Needed: the stator core of a four-pole, three-phase induction motor, 21.5 Nm rated and 100 Nm peak, 2,500 a year. It works with a rotor 79.3 mm across and 140 mm long, at 0.8 T in an air gap of 0.35 mm. It sits in an aluminium housing bored to 129.82 mm that is fitted hot and grips it when cold. From the core's front face, an 8 mm pin enters from above at 12 mm and reaches down to 60 mm from the axis; it must stop the core turning if the grip fails. The winding has 18 coils of 29 turns of 1.1 mm enamelled wire, one coil side to a slot, with 0.3 mm slot liners. The wire is drawn in from the bore.

Eighteen coils have 36 sides, hence 36 slots. The core is 280 sheets of 0.5 mm M400-50A, stamped, stacked to 140 mm and welded in six small grooves on the outside, where the beads stay below the housing's seat.

The outside is 130 mm, which gives 0.18 mm of interference, and the bore is 80 mm. Teeth have parallel flanks 3.5 mm apart. On a 6.98 mm pitch they carry 0.8 x 6.98/3.5 = 1.6 T, and the yoke behind them is 10 mm deep. Inside its liner a slot leaves about 56 mm² for 27.6 mm² of bare copper, a fill of 0.49. The mouth is 2.2 mm, so a 1.1 mm wire passes.

Only the 18 sheets under the pin are notched, 8.2 mm wide and 5 mm deep. The notch lies over a tooth and leaves 5 mm of yoke beyond the slots' depth.

The part in CadQuery (millimetres):

```python
"""Stator lamination. The whole stack, welded in its grooves; the sheets under the pin are notched."""

import math
import cadquery as cq

HOUSING_TOP = 76
STACK_AT, SHEET, SHEETS = 69, 0.5, 280
STACK_L = SHEET * SHEETS
STATOR_D = 130
STATOR_BORE = 80
SLOTS, SLOT_FROM, SLOT_TO, SLOT_MOUTH, TOOTH = 36, 41, 55, 2.2, 3.5
SEAMS, SEAM_D = 6, 3  # grooves in which the stack is welded
LOCK_D, LOCK_L, LOCK_AT, LOCK_PLAY = 8, 16, 81, 0.1  # a pin clocks the stack and backs up the shrink fit
NOTCHED = range(round((LOCK_AT - LOCK_D / 2 - STACK_AT) / SHEET) - 1, round((LOCK_AT + LOCK_D / 2 - STACK_AT) / SHEET) + 1)


def polar(radius, angle):
    return radius * math.cos(math.radians(angle)), radius * math.sin(math.radians(angle))


def circle_of(pcd, count, first=0):
    return [polar(pcd / 2, first + 360 * k / count) for k in range(count)]


def lean(angle, depth):
    return depth * math.tan(math.radians(angle))


def outline(*corners):
    """A flat outline through corners (x, y), rounded where they are (x, y, radius)."""
    points = [c[:2] for c in corners]
    flat = cq.Sketch().polygon([*points, points[0]])
    for x, y, radius in [c for c in corners if len(c) == 3]:
        flat = flat.vertices(cq.selectors.NearestToPointSelector((x, y, 0))).fillet(radius).reset()
    return flat


def slot_corners(inset=0):
    """A stator slot along x, between teeth with parallel flanks."""
    half = lambda r: lean(180 / SLOTS, r) - TOOTH / 2 - inset
    near, far = SLOT_FROM + inset, SLOT_TO - inset
    return [(near, -half(near), 0.6 - inset), (far, -half(far), 2 - inset), (far, half(far), 2 - inset), (near, half(near), 0.6 - inset)]


def slot_punch():
    """The slot with its mouth, which runs on into the bore."""
    mouth = SLOT_MOUTH / 2
    return [(STATOR_BORE / 2 - 1, -mouth), (SLOT_FROM, -mouth), *slot_corners(), (SLOT_FROM, mouth), (STATOR_BORE / 2 - 1, mouth)]


SLOT_ANGLES = [360 * (k + 0.5) / SLOTS for k in range(SLOTS)]
SEAM_PLACES = circle_of(STATOR_D, SEAMS)


def notch_punch():
    """The notch for the stator's pin, in the top of the yoke."""
    half, floor, top = LOCK_D / 2 + LOCK_PLAY, HOUSING_TOP - LOCK_L, STATOR_D / 2 + 0.5
    return [(-half, floor, 0.5), (half, floor, 0.5), (half, top), (-half, top)]


slot = cq.Workplane("XY").placeSketch(outline(*slot_punch())).extrude(STACK_L)
notch = (
    cq.Workplane("XY")
    .workplane(offset=NOTCHED.start * SHEET)
    .placeSketch(outline(*notch_punch()))
    .extrude(len(NOTCHED) * SHEET)
)

stack = (
    cq.Workplane("XY")
    .circle(STATOR_D / 2)
    .circle(STATOR_BORE / 2)
    .extrude(STACK_L)
    .polarArray(0, SLOT_ANGLES[0], 360, SLOTS)
    .eachpoint(slot.val(), combine="cut")
    .pushPoints(SEAM_PLACES)
    .circle(SEAM_D / 2)
    .cutBlind(STACK_L)
    .cut(notch)
)

result = stack
```
